A chemical cabinet's roof closes in acid fumes and carries the operator's console. Positions are x from the cabinet's middle and y from its front.

- Polypropylene side walls, inner faces at x ±675, have blind pockets, 45 x 10.2 mm and 5.5 mm deep, at y 150, 420 and 690. The cabinet is 840 mm deep.
- Console: 34 kg on four feet, at x −2.5 and 645.5, y 58 and 455, each held by an M8 bolt from below.
- Upright sheets support the roof left of x 440, at y 6–16, 76.5–91.5, 345–355 and 560–566.
- Cable conduits at y 430: M25 at x 470, 544 and 603; M12 at x 508.
- M40 cable gland at (−256; 520).
- Exhaust collar, 110 mm outside, at (−244; 720).
- The maker's router takes sheet up to 1.25 m long.
- 25 a year, 15 to 40 °C.

With a 5 mm tenon at each end, the roof is 1360 mm long, and the router stops at 1250 mm. A joint across the roof would be one more seam to keep tight, so it stays in one piece and is cut by laser. That works because every feature goes straight through: outline, tenons and round holes, with no pockets or threads.

It is 10 mm polypropylene, which stands the fumes and welds to the walls. The left rear foot is the hardest case, midway between supports 205 mm apart. A quarter of the console is 85 N, and 85 N x 205 mm / 4 is 4.4 N m. If a strip 100 mm wide bears it, the stress is 2.6 MPa, low enough for a plastic that creeps. The right-hand feet stand 30 mm from a wall.

The holes are clearance fits: 9 mm for the bolts, 0.5 mm over each conduit and gland, and 110.2 mm for the collar, which is welded in.

The part in build123d (millimetres):

```python
"""Top."""

from build123d import *

WIDTH = 1370
DEPTH = 840
WALL = 10
SIDE_X = WIDTH / 2 - WALL
SIDES = (-1, 1)
TENON = 30
TENON_L = 5
TOP_TENONS = (150, 420, 690)
COLLAR_D = 110
COLLAR_AT = (-244, 720)
CONSOLE_X = 321.5
CONSOLE_FEET_X = 324
CONSOLE_FEET_Y = (58, 455)
CONSOLE_BOLT = 8
CONDUITS, CONDUIT_Y = ((470, 25), (508, 12), (544, 25), (603, 25)), 430  # x and thread
GAUGE_X = -256
GAUGE_Y = 420
TRANSIT_HOLE = 40.5
CUT = Mode.SUBTRACT
CLEAR = {3: 3.4, 4: 4.5, 5: 5.5, 6: 6.6, 8: 9}  # ISO 273 medium
CUTTER_R = 4


def span(x0, x1, y0, y1, radius=0, mode=Mode.ADD):
    """A rectangle by its edges, in the open sketch."""
    with Locations(((x0 + x1) / 2, (y0 + y1) / 2)):
        if radius:
            RectangleRounded(x1 - x0, y1 - y0, radius, mode=mode)
        else:
            Rectangle(x1 - x0, y1 - y0, mode=mode)


def holes(d, points):
    """Round holes in the open sketch."""
    with Locations(*points):
        Circle(d / 2, mode=CUT)


def tenons(angle, points):
    """They stand out from an edge of the open sketch toward that angle; their roots keep the cutter's radius."""
    with BuildSketch() as tenon:
        span(0, TENON_L, -TENON / 2, TENON / 2)
        span(0, CUTTER_R, -TENON / 2 - CUTTER_R, TENON / 2 + CUTTER_R)
        holes(2 * CUTTER_R, [(CUTTER_R, s * (TENON / 2 + CUTTER_R)) for s in SIDES])
    with Locations(*points):
        add(tenon.sketch, rotation=angle)


def end_tenons(x0, x1, places):
    tenons(180, [(x0, y) for y in places])
    tenons(0, [(x1, y) for y in places])


GAUGE_TRANSIT = (GAUGE_X, GAUGE_Y + 100)

with BuildPart() as top:
    with BuildSketch():
        span(-SIDE_X, SIDE_X, 0, DEPTH)
        end_tenons(-SIDE_X, SIDE_X, TOP_TENONS)
        for x, d in CONDUITS:
            holes(d + 0.5, [(x, CONDUIT_Y)])
        holes(TRANSIT_HOLE, [GAUGE_TRANSIT])
        holes(CLEAR[CONSOLE_BOLT], [(CONSOLE_X + s * CONSOLE_FEET_X, y) for s in SIDES for y in CONSOLE_FEET_Y])
        holes(COLLAR_D + 0.2, [COLLAR_AT])
    extrude(amount=WALL)

result = top.part
```
